The plastic lid over a truck's battery bay is screwed down on two posts, which stand on the edge of a steel bulkhead.

- The bulkhead's top edge is 20 mm wide, with an M6 thread 14 mm deep for each post.
- The underside of the lid's tray lies 94 mm above that edge. An M6 × 12 button-head screw with a washer holds it from above.
- People lean on the lid: 500 N on one post.
- The lid comes off at every battery change, and the post must not unscrew with it.
- The post has to be tightened when the bay is nearly full, with room for a hand tool from the side only.
- 600 a year, indoors.

I turn the post in one piece from 16 mm bright bar, whose outside needs no cutting. Free-cutting steel suits it: the load is small, and most of the work is threads. At 16 mm the shoulder still lies wholly on the 20 mm edge.

Below is an M6 stud, 12 mm long, which stops 2 mm short of the thread's end. A 4.4 mm neck under the shoulder clears the thread's run-out, so the shoulder seats flat. Above, the body is 94 mm long, with an M6 thread 17 mm deep for the lid's screw.

To keep the post in place when that screw is undone, the stud is set with thread locker and pulled up hard. For that there is a 4 mm hole, 3 mm deep, in the side 25 mm above the shoulder. A hook spanner grips there from the side. Zinc plating is enough indoors.

The part in build123d (millimetres):

```python
"""Lid post."""

from build123d import *

PITCH = {3: 0.5, 4: 0.7, 5: 0.8, 6: 1, 8: 1.25, 10: 1.5, 12: 1.75, 16: 2}  # ISO 261, coarse
BAY_TOP = 735
LID_WALL = 3
SMALL_POST_D = 16
POST_STUD = 12
SPANNER_HOLE = 4
PEN_Z = 832


def outline(*corners):
    """A sketch through (x, y) corners; a third number rounds that corner."""
    with BuildSketch() as sketch:
        turn = sum(a[0] * b[1] - b[0] * a[1] for a, b in zip(corners, corners[1:] + corners[:1]))
        Polygon(*[c[:2] for c in corners[::1 if turn > 0 else -1]], align=None)
        for x, y, radius in (c for c in corners if len(c) == 3):
            fillet(sketch.vertices().sort_by_distance((x, y, 0))[0], radius)
    return sketch.sketch


def boss(d, z, points=((0, 0),), plane=Plane.XY, mode=Mode.ADD):
    with Locations(*[plane.location * Pos(x, y, sum(z) / 2) for x, y in points]):
        Cylinder(d / 2, abs(z[1] - z[0]), mode=mode)


def holes(d, z, points=((0, 0),), plane=Plane.XY):
    boss(d, z, points, plane, Mode.SUBTRACT)


def blind_holes(d, depth, points, plane):
    """Drilled into the face that lies in the plane, with the drill's point."""
    holes(d, (-depth, 0), points, plane)
    with Locations(*[plane.location * Pos(x, y, -depth) * Rot(180, 0, 0) for x, y in points]):
        Cone(d / 2, 0, 0.3 * d, align=(Align.CENTER, Align.CENTER, Align.MIN), mode=Mode.SUBTRACT)


def tapped_holes(d, depth, points, plane):
    holes(d, (-depth, 0), points, plane)
    blind_holes(round(d - PITCH[d], 1), depth + 3 * PITCH[d], points, plane)


def spin(*profile, mode=Mode.ADD):
    """Revolves (diameter, z) corners about z; a third number chamfers that corner."""
    with BuildSketch() as sketch:
        add(outline(*[(c[0] / 2, c[1]) for c in profile]))
        for d, z, edge in (c for c in profile if len(c) == 3):
            chamfer(sketch.vertices().sort_by_distance((d / 2, z, 0))[0], edge)
    revolve(Plane.XZ * sketch.sketch, Axis.Z, mode=mode)


d = SMALL_POST_D
length = PEN_Z - LID_WALL - BAY_TOP
thread = 6
stud = POST_STUD

neck, relief = thread - 1.6 * PITCH[thread], 2 * PITCH[thread]
with BuildPart() as post:
    spin((0, -stud), (thread, -stud, 0.8), (thread, -relief), (neck, -relief), (neck, 0), (d, 0), (d, length, 0.5), (0, length))
    tapped_holes(thread, 17, [(0, 0)], Plane.XY.offset(length))
    blind_holes(SPANNER_HOLE, 3, [(0, 25)], Plane.XZ.offset(d / 2))

result = post.part
```
